This housing carries a servo motor on its machine and holds the front bearing, which takes 575 N radially and an occasional 200 N along the shaft. Measured back from the mounting face, it needs an 89 mm square flange with an 80 j6 pilot 3 mm high and four M6 screws on a 100 mm circle, driven from behind; a 47 x 14 mm bearing starting at 3 mm, clamped by a 66 mm plate with three M3 screws on a 56 mm circle from 90 degrees; and the stator's face at 35.5 mm. The stator brings a spigot of 83.99 x 1.7 mm, a 1.5 mm O-ring, a winding head 79.6 mm across and 14.7 long, and a 4.2 mm hole at (24, 39) for a 4 mm dowel, which is pressed 6 mm deep into this housing. Four M5 cap screws at (±39, ±24) pull the motor together from the front, with their heads below the mounting face. IP54, 6,000 a year.

Flange, bearing and stator must share one axis, so I make them in one piece. The ears for screws and dowel are solid and thick, and would turn porous in pressure die casting; I pour A356 in a gravity die and leave 1 mm on the machined faces.

The flange is 6.5 mm thick. Four notches with a 6 mm radius run behind it, so a key reaches the M6 heads. A 54 mm hub carries the bearing, tied to the outer wall by six ribs. Its seat is 13.8 mm deep, so the 14 mm ring stands proud and the plate really clamps it.

The stator's seat is 84 H7 and 2.85 mm deep: 1.7 for the spigot and 1.15 to squeeze the O-ring by 23%. At the notches less than 2 mm of wall remains round it. The M5 pockets are 9 mm wide and 5.5 deep, which sinks the 5 mm heads and leaves a 1 mm rim at the flange's edge.

CAD program (CadQuery, mm):

```python
"""Front housing. z = 0 is the mounting face and z runs forward along the shaft, so depths measured back are negative; x and y are as seen from the front."""

import math
import cadquery as cq

FRAME = 89
FLAT = 59  # width of each side between the notches
NOTCH_R = 6
EDGE_R = 1.2
FRONT_L = 35.5
EAR_ACROSS, EAR_OUT = 24, 39  # every lengthwise screw and dowel stands in an ear beside a notch
TIE_SPOTS = [(i * EAR_OUT, j * EAR_ACROSS) for i in (1, -1) for j in (1, -1)]
COVER_SPOTS = [(i * EAR_ACROSS, j * EAR_OUT) for i in (1, -1) for j in (1, -1)]
DOWEL_SPOT = COVER_SPOTS[0]  # one dowel clocks each housing on the stack
DOWEL_D = 4
DOWEL_DEEP = 6
DOWEL_LEAD_IN = 0.3
TIE_HOLE = 5.5
TIE_POCKET_D, TIE_POCKET_DEEP = 9, 5.5
ROOM_D = 80  # bored: the winding head's room
FRONT_ROOM_DEEP = 15.5
SEAL_SEAT_D, SEAL_SEAT_DEEP = 84, 1.15  # squeezes the cord by 23%
STACK_SPIGOT_H = 1.7
STACK_LEAD_IN = 0.2
STACK_SEAT_DEEP = STACK_SPIGOT_H + SEAL_SEAT_DEEP
POUR_STOCK = 1  # on the machined faces; the solid ears call for gravity die casting
BODY_DRAFT = 0.6  # on the housings' sides
CORE_DRAFT = 2
CAST_R = 2
RIB_T, ROOT_R = 3, 1.5
LEAD_IN = 0.5
DRILL_POINT = 140
TAPS = {2.5: 0.45, 3: 0.5, 4: 0.7, 5: 0.8, 6: 1.0}  # thread: pitch
FLANGE_T = 6.5
FLANGE_CLIP = 4.5
PILOT_D, PILOT_H = 80, 3  # 80 j6
BOLT_CIRCLE, BOLT_HOLE = 100, 7
FLANGE_BLEND = 1.5  # into the notches, clear of the bolts' heads
RECESS_D, RECESS_DEEP, RECESS_EYE = 40, 4, 38  # the seat for a shaft seal, which this motor doesn't have; the eye is open to the sealed bearing
FRONT_FLOOR = 3
FRONT_BEARING = (20, 28.6, 29.2, 47, 14)  # 6204: bore, inner ring, gap, outside, width
FRONT_BEARING_END = -FRONT_FLOOR - FRONT_BEARING[4]
KEEPER_NIP = 0.2  # the outer ring stands proud of the hub, 0.08 at its least width, so the keeper clamps it
FRONT_HUB_END = FRONT_BEARING_END + KEEPER_NIP
FRONT_HUB_D = 54
KEEPER_D = 66
KEEPER_CIRCLE = 56
KEEPER_BOSS_D = 8
KEEPER_THREAD = (3, 8, 10)  # size, tapped depth, drilled depth
KEEPER_ANGLES = (90, 210, 330)
RIB_ANGLES = (30, 90, 150, 210, 270, 330)
FRONT_RIB_H = 10


def slope(degrees):
    return math.tan(math.radians(degrees))


def polar(radius, degrees):
    return radius * math.cos(math.radians(degrees)), radius * math.sin(math.radians(degrees))


def turned(points, rounds=(), radius=CAST_R):
    """A half section (radius, z) revolved about z; the corners whose numbers are in rounds are filleted."""
    half = cq.Sketch().polygon([*points, points[0]])
    for k in rounds:
        half = half.reset().vertices(cq.selectors.NearestToPointSelector(points[k])).fillet(radius)
    return cq.Workplane("XZ").placeSketch(half.reset()).revolve(360, (0, 0, 0), (0, 1, 0))


def drilled(d, deep, mouth):
    """A blind hole down from z = 0, with the drill's point; mouth is the half section of its wider part."""
    return turned([(0, 0), *mouth, (d / 2, mouth[-1][1]), (d / 2, -deep), (0, -deep - d / 2 / slope(DRILL_POINT / 2))])


def tapped(size, threaded, deep):
    return drilled(size - TAPS[size], deep, [(size / 2, 0), (size / 2, -threaded)])


def dowel_hole():
    return drilled(DOWEL_D - 0.2, DOWEL_DEEP + 1,
                   [(DOWEL_D / 2 + DOWEL_LEAD_IN, 0), (DOWEL_D / 2, -DOWEL_LEAD_IN), (DOWEL_D / 2, -DOWEL_DEEP)])


def frame_outline(inset=0):
    """The square with four rounded notches that housings, stack and cover share."""
    reach = FLAT / 2 + 1
    return (
        cq.Sketch()
        .rect(FRAME - 2 * inset, FLAT - 2 * inset)
        .rect(FLAT - 2 * inset, FRAME - 2 * inset)
        .clean()
        .reset()
        .vertices(">X or <X or >Y or <Y")
        .fillet(EDGE_R - inset)
        .reset()
        .vertices(cq.selectors.BoxSelector((-reach, -reach, -1), (reach, reach, 1)))
        .fillet(NOTCH_R + inset)
        .reset()
    )


def flange_outline(inset=0):
    """The square flange with clipped and rounded corners."""
    return (
        cq.Sketch()
        .rect(FRAME - 2 * inset, FRAME - 2 * inset)
        .vertices()
        .chamfer(FLANGE_CLIP - inset * (2 - math.sqrt(2)))
        .reset()
        .vertices()
        .fillet(CAST_R - inset)
        .reset()
    )


def drafted(outline, high):
    """An outline carried back from the flange's stock, with the body's draft."""
    back = outline(high * slope(BODY_DRAFT))
    return (
        cq.Workplane("XY")
        .placeSketch(
            back.moved(cq.Location(cq.Vector(0, 0, POUR_STOCK - high))),
            outline().moved(cq.Location(cq.Vector(0, 0, POUR_STOCK))),
        )
        .loft(ruled=True)
    )


def cast_spigot(d, high, stock):
    """A spigot on z = 0 with its stock, draft and root radius."""
    top, root = d / 2 + stock, d / 2 + stock + high * slope(3)
    return turned([(0, 0), (root + 1, 0), (root + 1, stock), (root, stock), (top, high + stock), (0, high + stock)], rounds=(3,), radius=0.8)


def rib(inner, outer, high):
    """A radial rib along x, standing on z = 0."""
    foot = RIB_T / 2 + high * slope(CORE_DRAFT)
    return (
        cq.Workplane("YZ", origin=(inner, 0, 0))
        .polyline([(-foot, 0), (foot, 0), (RIB_T / 2, high), (-RIB_T / 2, high)])
        .close()
        .extrude(outer - inner)
        .faces(">Z")
        .edges("|X")
        .fillet(RIB_T / 3)
    )


def flange_blend():
    """The fillet from the flange's back into one notch; it starts just inside both."""
    sunk = 0.1
    wall = FLAT / 2 - (FLANGE_T + POUR_STOCK) * slope(BODY_DRAFT) - sunk
    notch = (
        cq.Workplane("XY", origin=(wall + FLAT / 2, wall + FLAT / 2, sunk - FLANGE_T))
        .rect(FLAT, FLAT)
        .extrude(-FLANGE_T)
        .edges("|Z")
        .fillet(FLAT / 2 + NOTCH_R - wall)
        .faces(">Z")
        .edges()
        .fillet(FLANGE_BLEND)
    )
    near, far = wall - 1, FRAME / 2 - EDGE_R - 2 * sunk
    clip = FRAME / 2 + FLAT / 2 + NOTCH_R - far
    return (
        cq.Workplane("XY", origin=(0, 0, 1 - FLANGE_T))
        .polyline([(near, near), (far, near), (far, clip), (clip, far), (near, far)])
        .close()
        .extrude(-1 - FLANGE_BLEND)
        .cut(notch)
    )


def front_casting():
    mouth, floor, hub_end = -FRONT_L - POUR_STOCK, -FRONT_FLOOR, FRONT_BEARING_END - POUR_STOCK
    lean, room = slope(CORE_DRAFT), ROOM_D / 2 - POUR_STOCK
    hub, seat, recess = FRONT_HUB_D / 2, FRONT_BEARING[3] / 2 - POUR_STOCK, RECESS_EYE / 2 - POUR_STOCK

    def at_boss_root(edge):
        c = edge.Center()
        return c.z > hub_end + 1 and any(
            math.dist((c.x, c.y), polar(KEEPER_CIRCLE / 2, a)) < KEEPER_BOSS_D for a in KEEPER_ANGLES)

    def at_rib_root(edge):
        c = edge.Center()
        r, turn = math.hypot(c.x, c.y), math.atan2(c.y, c.x)
        across = min(abs(r * math.sin(turn - math.radians(a))) for a in RIB_ANGLES)
        if not (hub - 1 < r < room and across < RIB_T * 2 / 3 and c.z > floor - FRONT_RIB_H - 0.5):
            return False
        return edge.geomType() != "LINE" or c.z > floor - 0.5  # not the lines along the rib's rounded top

    casting = drafted(frame_outline, POUR_STOCK - mouth).union(drafted(flange_outline, FLANGE_T + POUR_STOCK))
    blend = flange_blend()
    for a in (0, 90, 180, 270):
        casting = casting.union(blend.rotate((0, 0, 0), (0, 0, 1), a))
    casting = casting.union(cast_spigot(PILOT_D, PILOT_H, POUR_STOCK))
    # Room for the winding head, round the bearing hub
    casting = casting.cut(turned([(0, mouth), (room, mouth), (room - (floor - mouth) * lean, floor),
                                  (hub + (floor - hub_end) * lean, floor), (hub, hub_end), (0, hub_end)], rounds=(2, 3)))
    boss_h = floor + 1 - hub_end
    boss = cq.Workplane(obj=cq.Solid.makeCone(KEEPER_BOSS_D / 2, KEEPER_BOSS_D / 2 + boss_h * lean, boss_h,
                                              cq.Vector(-KEEPER_CIRCLE / 2, 0, hub_end)))
    for a in KEEPER_ANGLES:
        casting = casting.union(boss.rotate((0, 0, 0), (0, 0, 1), a + 180))
    casting = casting.edges().filter(at_boss_root).fillet(ROOT_R)
    hanging = rib(hub - 1, room + 2, FRONT_RIB_H + 1).rotate((0, 0, 0), (1, 0, 0), 180).translate((0, 0, floor + 1))
    for a in RIB_ANGLES:
        casting = casting.union(hanging.rotate((0, 0, 0), (0, 0, 1), a))
    casting = casting.edges().filter(at_rib_root).fillet(ROOT_R)
    # Cored bearing seat and recess
    step, nose = floor - POUR_STOCK, PILOT_H + POUR_STOCK
    return casting.cut(turned([(0, hub_end), (seat, hub_end), (seat - (step - hub_end) * lean, step),
                               (recess - (nose - step) * lean, step), (recess, nose), (0, nose)], rounds=(2,), radius=1))


def stack_seat(face, inward):
    """The half section of a housing's seat for the stack's spigot and O-ring, from the winding room out to the face."""
    ring, floor = SEAL_SEAT_D / 2, face + inward * STACK_SEAT_DEEP
    return [(ROOM_D / 2, floor), (ring, floor), (ring, face + inward * STACK_LEAD_IN), (ring + STACK_LEAD_IN, face)]


seat, recess, eye, pilot = FRONT_BEARING[3] / 2, RECESS_D / 2, RECESS_EYE / 2, PILOT_D / 2
housing = front_casting()
# Flange face, pilot and recess
housing = housing.cut(turned([
    (0, -FRONT_FLOOR), (eye, -FRONT_FLOOR), (eye, PILOT_H - RECESS_DEEP), (recess, PILOT_H - RECESS_DEEP),
    (recess, PILOT_H - LEAD_IN), (recess + LEAD_IN, PILOT_H),
    (pilot - LEAD_IN, PILOT_H), (pilot, PILOT_H - LEAD_IN), (pilot, 0), (FRAME, 0), (FRAME, 2 * PILOT_H), (0, 2 * PILOT_H)]))
# Stack face and seat, winding room, hub face and bearing seat (47 H7)
housing = housing.cut(turned([
    (0, -FRONT_FLOOR), (seat, -FRONT_FLOOR), (seat, FRONT_HUB_END + LEAD_IN), (seat + LEAD_IN, FRONT_HUB_END),
    (KEEPER_D / 2 + 1, FRONT_HUB_END), (KEEPER_D / 2 + 1, FRONT_ROOM_DEEP - FRONT_L), (ROOM_D / 2, FRONT_ROOM_DEEP - FRONT_L),
    *stack_seat(-FRONT_L, 1), (FRAME, -FRONT_L), (FRAME, -FRONT_L - 2), (0, -FRONT_L - 2)]))
housing = (
    housing.copyWorkplane(cq.Workplane("XY"))
    .polarArray(BOLT_CIRCLE / 2, 45, 360, 4)
    .cskHole(BOLT_HOLE, BOLT_HOLE + 2 * LEAD_IN, 90, depth=FLANGE_T + 1)
    .copyWorkplane(cq.Workplane("XY"))
    .pushPoints(TIE_SPOTS)
    .cboreHole(TIE_HOLE, TIE_POCKET_D, TIE_POCKET_DEEP)
)
housing = housing.cut(dowel_hole().rotate((0, 0, 0), (1, 0, 0), 180).translate((*DOWEL_SPOT, -FRONT_L)))
keeper_hole = tapped(*KEEPER_THREAD).rotate((0, 0, 0), (1, 0, 0), 180)
for a in KEEPER_ANGLES:
    housing = housing.cut(keeper_hole.translate((*polar(KEEPER_CIRCLE / 2, a), FRONT_HUB_END)))

result = housing
```
